- Purpose: one of four supports that hold an electrical mounting plate off the rear wall of a cabinet.
- Datum: the inner face of that wall, which is 1.5 mm stainless sheet. Nothing may pierce it, since the cabinet keeps water out.
- Mounting plate: 4 mm thick with 7.5 mm holes. M6 x 12 screws come from the front.
- Positions: 184 mm either side of the plate's middle, 207 mm above and below it.
- Other screws stick out 3 mm behind the plate and mustn't touch the wall.
- Load: plate and switchgear weigh about 10 kg, so 25 N on each support.
- 48 a year.

A thread is needed on a wall that is too thin to hold one and may not be drilled. A short piece of round stainless bar, welded to the wall, supplies it. It is sawn, drilled and tapped M6 right through, which is easier than a blind thread.

The length is 12 mm. After the 4 mm plate, 8 mm of the screw is left for the thread, and its tip stops 4 mm before the wall. The same length keeps the other screws' tips 9 mm from the wall.

The diameter is 16 mm. That leaves 5 mm of metal round the thread, a seat wider than the plate's 7.5 mm hole, and enough edge for a weld on thin sheet. The 25 N acts only 12 mm from the wall, so strength sets nothing here.

CAD program (build123d, mm):

```python
"""Panel boss."""

from build123d import *

PX = (1, 0, 0)
PY = (0, 1, 0)
PZ = (0, 0, 1)
STANDING = (Align.CENTER, Align.CENTER, Align.MIN)
BOSS_D = 16
BOSS_L = 12


def at(point, z=PZ, x=None):
    """A place: the piece's z axis along z, its x axis along x."""
    return Location(Plane(point, x or (PY if abs(z[0]) > 0.9 else PX), z))


def boss(d, length, way, *points, mode=Mode.ADD):
    with Locations(*[at(p, way) for p in points]):
        Cylinder(d / 2, length, align=STANDING, mode=mode)


def holes(d, depth, way, *points):
    boss(d, depth, way, *points, mode=Mode.SUBTRACT)


with BuildPart() as spacer:
    Cylinder(BOSS_D / 2, BOSS_L, align=STANDING)
    holes(6, BOSS_L, PZ, (0, 0, 0))

result = spacer.part
```
